This piece joins an artificial finger to the palm's frame and holds its drive, with the 3 mm knuckle axle as datum, in bushes 4.5 mm outside with 0.55 mm flanges: 11.75 mm toward the back a worm 8.2 mm across runs along the finger, between a 5 mm guide at the fingertip end and an M11 x 0.5 guide with a 9 mm thrust bearing, and a 12 mm gearmotor with an 11 mm nose starts 16 mm toward the wrist. On the axle turn an 18 mm toothed sector, 8.5 mm wide at its hub, and a fork with a 13.8 mm gap, whose 3 mm pin sweeps from 30 to 103 degrees palmward at 6.25 mm radius; a link pulls 480 N on a pin 2.9 mm toward the back and 4.6 mm toward the fingertip, 3.45 mm off the middle plane on the thumb's side. On the other side the sector carries a lug, 7.2 mm out, which homes on a stop 3 mm toward the back. The fork's gap ends 10.5 mm toward the fingertip at a bridge, whose 9 mm channel, open to the palm, has its floor 5 mm toward the back; the hand's back shell closes over the worm's end 8.4 mm toward the fingertip. The worm thrusts with 610 N, the frame takes two M2.5 screws 18.5 and 24.5 mm toward the wrist, on a face 0.6 mm toward the palm, and 1,600 are needed a year.

Guides, bearing and motor must share one line, so their bores are all cut from the motor's end, stepping down from 11 to 9.1 and 5 mm. Aluminium 7075-T6, milled, keeps the piece light and holds the threads.

The body is 12.6 mm wide. That leaves 0.6 mm each side in the fork, room for the bushes' 0.55 mm flanges. A slot of 8.6 mm takes the sector and leaves ears 2 mm thick.

The link's pin is the hardest case, because the pull acts 1.85 mm from the ear's middle. A 4 mm seat sees 480 / (4 x 2) x (1 + 6 x 1.85 / 2) = 393 MPa at its edge. That is below the alloy's yield, without much to spare.

Shoulders stop the fork's pin 3 degrees past each end of its sweep. A hood runs on over the teeth, slit for the link, with a ledge inside as the sector's homing stop. An M2.5 set screw clamps the motor's nose.

The model, in CadQuery:

```python
"""Knuckle housing."""

import math
import cadquery as cq

MODULE = 0.6
TEETH = 27
SHIFT = 0.25
WORM_PITCH_D = 7
PITCH_R = MODULE * TEETH / 2
CENTRES = PITCH_R + SHIFT * MODULE + WORM_PITCH_D / 2
WORM_Z = (-5.4, 4)
SHIM = (8, 0.2)
THRUST_W = 4
THRUST_Z = WORM_Z[0] - SHIM[1] - THRUST_W
GLAND_D = 11
GLAND_PITCH = 0.5
GLAND_SHOULDER, TAP_LEAD = THRUST_Z + 1, 1.5 * GLAND_PITCH  # the guide's plain rim stands round the bearing, and spans the tap's lead and the room under its tip
WHEEL_W = 5
MOTOR_Z = -16
SET_SCREW_Z = -14
WORM_BORE = 9.1
WORM_BORE_TOP = 4.55
GUIDE_D = 5
GUIDE_BORE_TOP = 7.3
HOUSING_W, SLOT_W, SLOT_STEPS = 12.6, 8.6, [(-4.4, -9.6), (-5.8, -8.7), (-7.4, -7.6)]  # floor and lower end of each step
WINDOW_W, WINDOW_Z, WINDOW_FLOOR = 5.8, (SLOT_STEPS[-1][1], 6.3), -8.3
HOOD_R, HOOD_FRONT, HOOD_BLEND, HOOD_CHEEK = 11.2, 2, 3.2, [(-7.4, 7.3), (-4, 8.7), (1.2, 8.7), (2, 8.4)]  # the housing runs on over the teeth, under the fork's bridge
HOOD_STEPS, SLOT_TOP, LINK_WAY = [(-3, 9.8), (-4.4, 9.3), (-5.8, 8.7), (-6.6, 7.8), (-7.4, 7)], 5, (-4.4, 6)  # floor and upper end of each step under it; floor and start of the link's slit
LUG_STOP = HOOD_STEPS[0][0]
LUG_WAY = 8.2
DOME_R, DOME_Z, EAR_R, SHOULDER_R = HOUSING_W / 2, 2.7, 4.6, -SLOT_STEPS[-1][0]
DOME_FLAT = 8.2  # a knuckle's dome is milled down to pass under the shell
TAIL_Y, TAIL_START, TAIL_END, TAIL_SCREWS = (-5.4, 0.6), -11, -27, (-18.5, -24.5)
AXLE_D = 3
EAR_BUSH_D = 4.5
CROSS_PIN_D = AXLE_D
DRIVE_ANGLE = 30
OVERRUN = 3
LINK_PIN = (5.4, -32)
LINK_SEAT_D = 4
KNUCKLE_RANGE = 73  # the sweep of the fork's pin, from 30 to 103 degrees

BLEND_Z = DOME_FLAT + HOOD_BLEND
BLEND_Y = -math.sqrt((HOOD_R + HOOD_BLEND) ** 2 - BLEND_Z ** 2)


def polar(radius, angle):
    """y and z of a point about a joint's axle."""
    return radius * math.sin(math.radians(angle)), radius * math.cos(math.radians(angle))


def pocket(width, zs, y, radius, x=0):
    """A milled pocket, open to the front, with its floor at y."""
    return (
        cq.Workplane("XZ", origin=(x, y, sum(zs) / 2))
        .rect(width, zs[1] - zs[0])
        .extrude(-20)
        .edges("|Y")
        .fillet(radius)
    )


def housing_side(travel):
    """The housing seen along its axle: dome, ear with a stop shoulder at each end of the cross pin's way, and tail."""
    stops = DRIVE_ANGLE - OVERRUN, DRIVE_ANGLE + travel + OVERRUN
    depth = 2 * HOUSING_W
    crown = DOME_Z + DOME_R + 0.04
    back = -CENTRES - DOME_R - 1

    def plane():
        return cq.Workplane("YZ", origin=(-HOUSING_W, 0, 0))

    def polygon(*points):
        return plane().polyline(points).close().extrude(depth)

    side = plane().circle(SHOULDER_R).extrude(depth)
    side = side.union(polygon((-CENTRES, 0), (HOOD_FRONT, 0), *HOOD_CHEEK[::-1], (-SHOULDER_R, crown), (-CENTRES, crown)))
    side = side.cut(polygon((0, 0), *(polar(15, angle) for angle in stops[::-1])))
    for angle, play in zip(stops, (-0.1, 0.1)):
        slot = plane().center(EAR_R + 5, play).slot2D(10, CROSS_PIN_D + 0.2).extrude(depth)
        side = side.cut(slot.rotate((0, 0, 0), (1, 0, 0), 90 - angle))
    side = side.union(plane().circle(EAR_R + 0.02).extrude(depth))
    side = side.union(plane().center(-CENTRES, DOME_Z).circle(DOME_R + 0.02).extrude(depth))
    side = side.union(polygon(
        (back, DOME_Z), (back, MOTOR_Z), (TAIL_Y[0], MOTOR_Z), (TAIL_Y[0], TAIL_END), (TAIL_Y[1], TAIL_END),
        (TAIL_Y[1], TAIL_START), polar(SHOULDER_R - 0.05, 142), (0, 0),
    ))
    # the flat runs out up the hood
    flat = plane().center(BLEND_Y - DOME_R, BLEND_Z).slot2D(2 * DOME_R + 2 * HOOD_BLEND, 2 * HOOD_BLEND).extrude(depth)
    return side.cut(flat)


def worm_barrel():
    """The rounded back of the housing, which ends in a dome."""
    diagonal = DOME_R * math.sqrt(0.5)
    barrel = (
        cq.Workplane("XZ", origin=(0, -CENTRES, 0))
        .moveTo(0, DOME_Z + DOME_R)
        .lineTo(0, MOTOR_Z)
        .lineTo(DOME_R, MOTOR_Z)
        .lineTo(DOME_R, DOME_Z)
        .threePointArc((diagonal, DOME_Z + diagonal), (0, DOME_Z + DOME_R))
        .close()
        .revolve(180, (0, 0), (0, -1))
    )
    front = (
        cq.Workplane("XZ", origin=(0, -CENTRES, 0))
        .moveTo(-DOME_R, MOTOR_Z)
        .lineTo(DOME_R, MOTOR_Z)
        .lineTo(DOME_R, DOME_Z)
        .threePointArc((0, DOME_Z + DOME_R), (-DOME_R, DOME_Z))
        .close()
        .extrude(-(CENTRES - SHOULDER_R))
    )
    return barrel.union(front)


def hood():
    """The roof over the teeth, blended into the dome's flat."""
    def blend(y):
        return y, BLEND_Z - math.sqrt(HOOD_BLEND ** 2 - (y - BLEND_Y) ** 2)

    bottom = SHOULDER_R - 0.2
    tangent_y = BLEND_Y * HOOD_R / (HOOD_R + HOOD_BLEND)
    return (
        cq.Workplane("YZ", origin=(-SLOT_W / 2, 0, 0))
        .moveTo(-SHOULDER_R, bottom)
        .lineTo(HOOD_FRONT, bottom)
        .lineTo(HOOD_FRONT, math.sqrt(HOOD_R ** 2 - HOOD_FRONT ** 2))
        .threePointArc((0, HOOD_R), blend(tangent_y))
        .threePointArc(blend((tangent_y - SHOULDER_R) / 2), blend(-SHOULDER_R))
        .close()
        .extrude(SLOT_W)
    )


def wheel_pockets():
    """The room for the wheel; the hood is milled out in steps, and keeps the ledge for the sector's lug."""
    pockets = [pocket(SLOT_W, (end, SLOT_TOP), floor, 1.6) for floor, end in SLOT_STEPS]
    pockets.append(pocket(WINDOW_W, WINDOW_Z, WINDOW_FLOOR, 1.6))
    pockets += [pocket((SLOT_W + WINDOW_W) / 2, (0, end), floor, 1.6, (WINDOW_W - SLOT_W) / 4) for floor, end in HOOD_STEPS]
    pockets.append(pocket(SLOT_W, (0, LUG_WAY), LUG_STOP, 1.6))
    return pockets


def link_slit():
    floor, start = LINK_WAY
    return pocket((SLOT_W - WHEEL_W) / 2, (start, HOOD_R + 2), floor, 0.8, -(SLOT_W + WHEEL_W) / 4)


def housing(travel):
    block = (
        cq.Workplane("XY", origin=(-HOUSING_W / 2, -SHOULDER_R, TAIL_END))
        .box(HOUSING_W, SHOULDER_R + 8, 10 - TAIL_END, centered=False)
    )
    part = worm_barrel().union(block).intersect(housing_side(travel)).union(hood())
    for room in wheel_pockets() + [link_slit()]:
        part = part.cut(room)
    for d, top in ((GLAND_D, GLAND_SHOULDER - TAP_LEAD), (GLAND_D - GLAND_PITCH, GLAND_SHOULDER), (WORM_BORE, WORM_BORE_TOP), (GUIDE_D, GUIDE_BORE_TOP)):
        part = part.cut(cq.Workplane("XY", origin=(0, -CENTRES, MOTOR_Z)).circle(d / 2).extrude(top - MOTOR_Z))
    part = part.cut(cq.Workplane("YZ", origin=(-10, 0, 0)).circle(EAR_BUSH_D / 2).extrude(20))
    lead_in_r = (EAR_BUSH_D + 0.6) / 2
    for way in (1, -1):
        lead_in = cq.Solid.makeCone(lead_in_r, lead_in_r - 0.5, 0.5, cq.Vector(way * HOUSING_W / 2, 0, 0), cq.Vector(-way, 0, 0))
        part = part.cut(cq.Workplane(obj=lead_in))
    screws = (
        cq.Workplane("XZ", origin=(0, -8, 0))
        .pushPoints([(0, z) for z in (SET_SCREW_Z, *TAIL_SCREWS)])
        .circle(2.5 / 2)
        .extrude(-13)
    )
    return part.cut(screws)


link_seat = cq.Workplane("YZ", origin=(-HOUSING_W / 2, *polar(*LINK_PIN))).circle(LINK_SEAT_D / 2).extrude(3)

result = housing(KNUCKLE_RANGE).cut(link_seat)
```
